At the left end of a crosswise threshing drum, the straw must slide out of the machine and not drop into the grain trough below, so this space needs a floor. Taking the drum's axis as datum (x rearward, z up), spike tips sweep a 180 mm radius, the front sheet slopes down rearward at 58 degrees from (-240, -30), and the rear sheet has an outlet whose lower edge is at (185, -293); an end wall and a partition bound the space, 195 mm apart. Up to 1 kg/s of damp, gritty straw passes, and the yearly need is 400.

The drum throws the straw toward the outlet, and a floor that runs downhill to it without a step helps it out. I end it at the outlet's lower edge and let it rise forward at 16 degrees to meet the front sheet. Along that line it passes 230 mm from the drum's axis, which leaves 50 mm under the spikes for a mat of straw.

The piece is a flat rectangle of 1.2 mm S235, 325 x 195 mm, cut by laser with no bends. It fills the full width between end wall and partition and is welded to both, so the thin sheet spans only 195 mm. A folded edge would stiffen it further, but would give straw a place to catch.

Both ends stop about 2 mm short of the hopper's outer lines, because the sloping sheets there have their own thickness. Paint goes on after welding, with the whole body.

CAD program (CadQuery, mm):

```python
"""Straw floor."""

import math
import cadquery as cq


def polar(r, angle, about=(0, 0)):
    return about[0] + r * math.cos(math.radians(angle)), about[1] + r * math.sin(math.radians(angle))


def heading(a, b):
    return math.degrees(math.atan2(b[1] - a[1], b[0] - a[0]))


def less(a, b):
    return a[0] - b[0], a[1] - b[1]


def meet(a, angle_a, b, angle_b):
    """Where the line through a meets the line through b."""
    return polar(math.dist(a[:2], b[:2]) * math.sin(math.radians(angle_b - heading(a, b))) / math.sin(math.radians(angle_b - angle_a)), angle_a, a)


def tangent(point, centre, r):
    """The heading from a point that keeps a circle on its right (on its left if r is negative)."""
    return heading(point, centre) + math.degrees(math.asin(r / math.dist(point, centre)))


DRUM = (130, 1090)
GRAIN = (198, 702)
WALL_Y = 497
SKIN = 1.2
BODY_FRONT = -240
BODY_REAR = 270
TROUGH, TROUGH_R = less(GRAIN, DRUM), 70
FRONT_KNEE, REAR_KNEE = (BODY_FRONT, -30), (BODY_REAR, -96)
FRONT_SLOPE, REAR_SLOPE = tangent(FRONT_KNEE, TROUGH, -TROUGH_R), tangent(REAR_KNEE, TROUGH, TROUGH_R)
PARTITION_Y = -300
OUTLET = (8, 215)  # the straw's way out, down the rear slope from the knee


def straw_floor_line():
    return meet(FRONT_KNEE, FRONT_SLOPE, (0, -238), -15), polar(OUTLET[1], REAR_SLOPE, REAR_KNEE)


front, rear = straw_floor_line()
slope = heading(front, rear)
start, end = polar(2.25, slope, front), polar(1.65, heading(rear, front), rear)

result = (
    cq.Workplane("XZ", origin=(0, PARTITION_Y - 2, 0))
    .polyline([start, end, polar(SKIN, slope + 90, end), polar(SKIN, slope + 90, start)])
    .close()
    .extrude(WALL_Y + PARTITION_Y - 2)
)
```
